We need a small part to bring light from an indicator lamp to the front of a blind motor.

All depths are from the unit's front face. The lamp shines through a 1.2 mm hole in a panel whose back is at 3.0. Behind it, on the same axis, a boss 4.7 mm across has a bore of 2.36 mm, open from the panel to the boss's end at 5.6, with a 0.3 mm lead-in. The lamp sits on a circuit board whose face is at 8.3; leave it at least 1.2 mm.

The part goes in from behind before the board does, and must stay in place for life without rattling. There is no load beyond handling. Room temperature to 40 °C, 50,000 a year.

Clear polycarbonate carries the light and is tough enough to be pressed in. The part is a plain stepped pin, so it moulds easily, with the gate on the collar's rim, away from both light faces.

The pin is 2.4 mm across, 0.04 mm over the bore, so it grips without glue. A 0.3 mm chamfer starts it. It ends 0.1 mm short of the panel, so that the collar always seats first.

The collar is 4 mm across and 1.2 mm long. It rests on the boss's end, sets the depth and gives the lamp a wider face to shine into. It ends at depth 6.8, which leaves 1.5 mm for the lamp. Should the grip ever relax, the board with its lamp stops the part while the pin is still in its bore.

The part in CadQuery (millimetres):

```python
"""Light pipe."""

import cadquery as cq

WALL = 1.8
DRAFT = 1
LEAD_IN = 0.3
CHANNEL_Y = 1.2
PANEL_Y = CHANNEL_Y + WALL
PIPE_D, PIPE_COLLAR_D, PIPE_SEAT_Y, PIPE_END_Y = 2.4, 4, 5.6, 6.8


pipe = (
    cq.Workplane("XZ", origin=(0, PIPE_END_Y, 0))
    .circle(PIPE_COLLAR_D / 2)
    .extrude(PIPE_END_Y - PIPE_SEAT_Y, taper=DRAFT)
    .faces("<Y")
    .workplane()
    .circle(PIPE_D / 2)
    .extrude(PIPE_SEAT_Y - PANEL_Y - 0.1)
    .faces("<Y")
    .edges()
    .chamfer(LEAD_IN)
)

result = pipe
```
